A solar panel's tray tilts on the roof of a toy, and it must stay where a child leaves it. Design the arm between roof and tray, in one piece.

Origin on the hinge; x tailward, z up, y across, panel level, in mm.

- Two lugs on the roof, from y ±2.8 to ±5.0, radius 3.3, have bores of 3.9. Their feet reach to x 4.3.
- The roof lies 2.7 below the hinge and falls 4° to the tail.
- The tray's underside is at z 5.8. It has a slot from x 1 to 11, 2.0 wide and 4.4 deep. Ahead of x -0.6 the tray hangs down to z 2.8, and ahead of x -2.7 to z 1.0.

Travel is 26° tail down and 19° up. The tray's weight turns the hinge with up to 1.5 mN·m, and footfalls add to it, so aim for at least 6 when new. The tray pulls off by hand at up to 35 N. 100,000 pieces a year.

Friction in the bores can hold any angle, if something keeps pressing there. I let the arm be its own spring. A 1 mm slit runs through the trunnions and on into the arm, and leaves the underside as a leaf 1.6 mm thick. Relaxed, the trunnions are 0.4 oversize across the slit. In the lugs they press with 8 N, and at a friction of 0.2 that holds 0.2 × 2 × 8 × 1.95 = 6.2 mN·m.

Acetal is the choice for its spring and its sliding. It relaxes with time, so the new value needs to be well above 1.5.

Between the lugs the arm is 5.3 wide. Behind them it flares to 9, because the leaf bends most at its root. The underside rises to the tip and clears the roof with the tail down.

A tongue, 0.03 tight in length and width, plugs into the tray. The mould parts in the middle plane, which forms the slit without a slide.

CAD program (CadQuery, mm):

```python
"""Tray arm. A slit makes its underside a leaf, which spreads both trunnions in their lugs with 8 N; drawn relaxed."""

import math
import cadquery as cq

RIB_DRAFT = 0.6
GRIP = 0.03  # the tongue is so much tight in the tray's slot: 15 to 35 N on or off, so that hands part them
PLAY = 0.15  # endwise, at each face of a pivot
LEAD = 0.3  # lead-in chamfers
LUG_Z = (2.8, 5.0)
TRUNNION = 3.9
KEEL_STEP_X = -0.4
KEEL_Z = (2.8, 5.8)
TONGUE_X, TONGUE_THICK, TONGUE_HEIGHT = (1.0, 11.0), 2.0, 3.8
KNUCKLE_R, ARM_ELBOW, ARM_TIP = 2.6, (4.0, 1.0), (12.0, 2.5)
SLIT, SLIT_ANGLE, SLIT_ELBOW, SLIT_END, PRELOAD = 1.0, 45, 4.2, (8.0, 3.9), 0.4  # the hinge's friction spring
LEAF_HALF, LEAF_FLARE = 4.5, 1.5  # behind the lugs the leaf flares to this half width
TRUNNION_ROOM = 0.2  # along the slit, so that the leaf closes without wedging in the lugs


def polar(origin, distance, angle):
    return (origin[0] + distance * math.cos(math.radians(angle)), origin[1] + distance * math.sin(math.radians(angle)))


def span(start, end):
    """Middle, length and angle of the line from start to end."""
    dx, dy = end[0] - start[0], end[1] - start[1]
    middle = ((start[0] + end[0]) / 2, (start[1] + end[1]) / 2)
    return middle, math.hypot(dx, dy), math.degrees(math.atan2(dy, dx))


elbow, half = polar((0, 0), SLIT_ELBOW, SLIT_ANGLE), LUG_Z[0] - PLAY

knuckle = cq.Workplane("XZ").circle(KNUCKLE_R).extrude(half, both=True)
beam = (
    cq.Workplane("XZ")
    .polyline([polar((0, 0), KNUCKLE_R, -45), ARM_ELBOW, ARM_TIP, (ARM_TIP[0], KEEL_Z[1]), (KEEL_STEP_X, KEEL_Z[1]), (KEEL_STEP_X, 0)])
    .close()
    .extrude(half, both=True)
)
trunnions = (
    cq.Workplane("XZ")
    .center(*polar((0, 0), PRELOAD / 2, SLIT_ANGLE - 90))
    .slot2D(TRUNNION + PRELOAD, TRUNNION - TRUNNION_ROOM, SLIT_ANGLE - 90)
    .extrude(LUG_Z[0] + 1.5, both=True)
    .faces("<Y or >Y")
    .edges()
    .chamfer(LEAD)
)
tongue = (
    cq.Workplane("XY", origin=(sum(TONGUE_X) / 2, 0, KEEL_Z[1]))
    .box(TONGUE_X[1] - TONGUE_X[0] + GRIP, TONGUE_THICK + GRIP, TONGUE_HEIGHT, centered=(True, True, False))
    .faces(">Z")
    .edges()
    .chamfer(LEAD)
)
arm = knuckle.union(beam).union(trunnions).union(tongue)

for start, end in ((polar((0, 0), -2 * KNUCKLE_R, SLIT_ANGLE), elbow), (elbow, SLIT_END)):
    middle, length, angle = span(start, end)
    arm = arm.cut(cq.Workplane("XZ").center(*middle).slot2D(length + SLIT, SLIT, angle).extrude(LUG_Z[1], both=True))

# the leaf is widest at its root, where it bends most
middle, length, angle = span(elbow, SLIT_END)
profile = (
    cq.Sketch()
    .polygon([ARM_ELBOW, ARM_TIP, (ARM_TIP[0], KEEL_Z[1]), (ARM_ELBOW[0], KEEL_Z[1]), ARM_ELBOW])
    .push([middle])
    .slot(length, SLIT, angle, mode="s")
    .reset()
)
corner = (
    cq.Workplane("XY")
    .polyline([(ARM_ELBOW[0], -half), (ARM_ELBOW[0] + LEAF_FLARE, -LEAF_HALF), (ARM_ELBOW[0], -LEAF_HALF)])
    .close()
    .extrude(KEEL_Z[1])
)
flare = (
    cq.Workplane("XZ", origin=(0, -half, 0))
    .placeSketch(profile)
    .extrude(LEAF_HALF - half, taper=RIB_DRAFT)
    .cut(corner)
)

result = arm.union(flare).union(flare.mirror("XZ"))
```
